Closes the right wing end of a drone that cruises at 40 m/s, and carries its position light. Positions are from the main spar's axis at the wing panel's end face.

- The wing ends in a symmetric section 317 mm long and 58 thick, with its leading edge 83 mm ahead of the datum. Only the front 196 mm of it is the panel's fixed face; two thin lips run on 12 mm further, on either side of the elevon's round nose. Between and behind them lies the end of the elevon, 3 mm further inboard, which swings 30° each way and must stay free of cap and glue.
- The panel's 40.3 mm spar bore opens in that face; the spar ends 3 mm inside it. The spar is carbon. A screw 241 mm inboard fixes the nylon panel's place on it, and from there outward the panel slides as it grows and shrinks.
- Wiring arrives 46 mm ahead of the datum.
- The light has an oval adhesive base 82 x 30 mm and must face straight outboard, with its lead entering from behind.
- No more than 140 mm may be added to the span.
- Low weight matters, since the cap is the outermost part of the wing. Outdoors, dry, -10 to +40 °C; ten a year.

A light, closed, doubly curved shell at ten a year suits sintered PA12, which needs no mould. The wall is about 1.7 mm at the joint, thinning to 0.9 mm toward the trailing edge, behind a 2.4 mm end rib that gives the glue a flat face. Glue goes on the front 196 mm only, clear of the elevon's nose; the rest of the rib faces the elevon across a 3 mm gap.

The leading edge curves back 172 mm toward the tip while the trailing edge runs on straight. That leaves a short end chord, thinner than the light is wide, so an oval pad grows out of the shell to give the 82 x 30 mm base a flat seat facing outboard. The cap ends there, 120 mm from the panel. A 6 mm hole in the seat takes the lead.

A ring spigot of 39 mm stands 1.5 mm into the panel's spar bore. It centres the cap to within 0.7 mm during bonding and stops 1.5 mm short of the spar's end. From 20 down to -10 °C the panel shrinks about 0.8 mm along the spar (239 mm x 30 K x 0.00011), which leaves 0.7 mm in the cold; a spigot of 2.5 mm would strike the spar and push the cap off its glue. A 22 mm hole in the rib meets the wiring, and a 30 mm one lightens it. A rounded swelling runs along the rear half of the cap. Left solid outside the shell, it would weigh about 110 g together with the last 15 mm under the light's seat, close on half the cap. So the hollow runs on into the swelling, behind a 1.6 mm wall, and to 6 mm from the seat. With the piece of solid trailing edge that the swelling encloses, that saves some 90 g.

The part in CadQuery (millimetres):

```python
"""Tip cap right.

x runs outboard, y through the wing's thickness and z toward the leading edge.
The brief's datum, the main spar's axis at the panel's end face, is at x = 1443, y = 0, z = 510.
"""

import math
import cadquery as cq

X = cq.Vector(1, 0, 0)


def sin(degrees):
    return math.sin(math.radians(degrees))


def cos(degrees):
    return math.cos(math.radians(degrees))


LEADING_Z = 593
TRAILING_Z = 97
TRAILING_SWEEP = 0.124
TIP_X, ROOT_HALF, TIP_HALF, EDGE_HALF = 1562, 35, 28, 1
SKIN = 1.6
RIB = 2.4
MAIN_D = 40
MAIN_Z = 510
LOOM_Z = 556
LEAD_Z = 452
LOOM_HOLE = 22
TIP_ROWS = [(1443, 0, 1), (1465, 2, 0.99), (1487, 11, 0.96), (1506, 28, 0.92), (1521, 50, 0.87), (1541, 94, 0.77), (1555, 142, 0.62), (TIP_X, 172, 0.48)]  # x, nose set back, thickness
BUMP_X, BUMP = 1495, [(280, 0, 23, 17), (350, 0, 21, 21), (405, 0, 14, 22.5), (430, 0, 6, 17)]
LIGHT_Z = 375
LIGHT_L = 82
LIGHT_W = 30


def pin(x, z, d, start, end):
    """A round bar along x, from start to end."""
    return cq.Workplane("YZ", origin=(x + start, 0, z)).circle(d / 2).extrude(end - start)


def smooth(rows, count):
    """Rows at even steps on curves that pass through the given ones and never overshoot them."""
    steps = [math.hypot(b[0] - a[0], max(abs(v - u) for u, v in zip(a[1:], b[1:]))) for a, b in zip(rows, rows[1:])]
    rates = [[(v - u) / h for u, v in zip(a, b)] for a, b, h in zip(rows, rows[1:], steps)]
    slopes = [rates[0], *([2 * p * q / (p + q) if p * q > 0 else 0 for p, q in zip(a, b)] for a, b in zip(rates, rates[1:])), rates[-1]]
    out = []
    for i in range(count):
        s, k = i * sum(steps) / (count - 1), 0
        while k < len(steps) - 1 and s > steps[k]:
            s, k = s - steps[k], k + 1
        t, h = s / steps[k], steps[k]
        out.append([(1 + 2 * t) * (1 - t) ** 2 * a + t * (1 - t) ** 2 * h * p + t * t * (3 - 2 * t) * b + t * t * (t - 1) * h * q for a, b, p, q in zip(rows[k], rows[k + 1], slopes[k], slopes[k + 1])])
    return out


def row_at(rows, z):
    fine = smooth(rows, 400)
    a, b = next(((a, b) for a, b in zip(fine, fine[1:]) if b[0] >= z), fine[-2:])
    return [u + (v - u) * (z - a[0]) / (b[0] - a[0]) for u, v in zip(a, b)]


def oval(z, centre, a, b):
    points = [cq.Vector(centre + a * cos(t), b * sin(t), z) for t in range(50, 410, 15)]
    return cq.Wire.assembleEdges([cq.Edge.makeSpline(points, periodic=True, parameters=list(range(25)))])


def oval_body(rows, wall=0.0, z0=None):
    """A loft through rows of ellipses from z0 up, one wall further in."""
    fine, inner = smooth(rows, 200), []
    z0, z1 = rows[0][0] if z0 is None else z0, rows[-1][0]
    for k, (z, centre, a, b) in enumerate(fine):
        low, high = fine[max(k - 1, 0)], fine[min(k + 1, len(fine) - 1)]
        lean = [math.hypot(1, (abs(high[i] - low[i]) + abs(high[1] - low[1]) * (i == 2)) / (high[0] - low[0])) for i in (2, 3)]
        inner.append((z, centre, a - wall * lean[0], b - wall * lean[1]))
    kept = [row_at(inner, z0), *(r for r in inner if z0 + 1 < r[0] < z1 - 0.5), row_at(inner, z1)]
    kept = [r for r in kept if min(r[2:]) > 2.5]
    return cq.Solid.makeLoft([oval(*r) for r in smooth(kept, min(max(len(kept) // 6, 4), 20))])


def chord(x):
    return LEADING_Z - TRAILING_Z - TRAILING_SWEEP * x


def naca(u):
    """Half thickness of a four-digit section at u squared of its chord, 1 at the thickest."""
    return 10 * (0.2969 * u - 0.126 * u**2 - 0.3516 * u**4 + 0.2843 * u**6 - 0.1036 * u**8)


def airfoil(x, wall=0.0, back=0.0, thick=1.0):
    length, half = chord(x) - back, (ROOT_HALF + (TIP_HALF - ROOT_HALF) * x / TIP_X) * thick

    def outside(u):
        return cq.Vector(x, half * naca(u) + EDGE_HALF * u * u, LEADING_Z - back - length * u * u)

    end = 0.93 if wall > 0 else 1
    side = [outside(u) + X.cross(outside(u + 1e-6) - outside(u)).normalized() * -wall for u in (end * k / 14 for k in range(1, 15))]
    points = [*[cq.Vector(x, -p.y, p.z) for p in reversed(side)], cq.Vector(x, 0, LEADING_Z - back - wall), *side]
    return cq.Wire.assembleEdges([cq.Edge.makeSpline(points, parameters=list(range(len(points)))), cq.Edge.makeLine(points[-1], points[0])])


def tip_body(wall):
    rows = [r for r in smooth(TIP_ROWS, 12) if r[0] < TIP_X - 3 * wall]
    return cq.Solid.makeLoft([tip_room(x, wall, back, thick) if wall else airfoil(x, 0, back, thick) for x, back, thick in rows])


def tip_room(x, wall, back, thick):
    half = TIP_HALF * thick - wall * (1 + back / 150)
    return airfoil(x, wall / 2, back + wall * (1 + back / 25), half / TIP_HALF)


def make_tip_cap_right():
    x0 = TIP_ROWS[0][0]
    bump_at = cq.Location(cq.Vector(BUMP_X, 0, 0))
    pad = [
        oval(0, 0, LIGHT_L / 2 + grow, LIGHT_W / 2 + grow).moved(cq.Location(cq.Plane((TIP_X + x, 0, LIGHT_Z), (0, 0, 1), (1, 0, 0))))
        for x, grow in ((-20, -6), (1, 0))
    ]
    room = (
        cq.Workplane(origin=(x0 + RIB, -50, 0))
        .box(TIP_X - 5 - x0 - RIB, 100, 700, centered=False)
        .intersect(cq.Workplane(obj=tip_body(SKIN * 0.7)))
    )
    spigot = (
        cq.Workplane("YZ", origin=(x0 - 1.5, 0, MAIN_Z))
        .circle((MAIN_D - 1) / 2)
        .circle((MAIN_D - 6) / 2)
        .extrude(2.5)
    )
    return (
        cq.Workplane(obj=tip_body(0))
        .union(cq.Workplane(obj=oval_body(BUMP).moved(bump_at)))
        .union(cq.Workplane(obj=cq.Solid.makeLoft(pad, True)))  # the light's seat
        .cut(room)
        .cut(cq.Workplane(obj=oval_body(BUMP, SKIN, BUMP[0][0] + SKIN).moved(bump_at)))  # the hollow runs on into the swelling
        .cut(pin(x0, LOOM_Z, LOOM_HOLE, -1, RIB + 1))
        .cut(pin(x0, LEAD_Z, 30, -1, RIB + 1))
        .union(spigot)  # spigot in the panel's bore for the spar, past the spar's end, and clear of it when the panel shrinks in the cold
        .cut(pin(TIP_X, LIGHT_Z, 6, -20, 2))
    )


result = make_tip_cap_right()
```
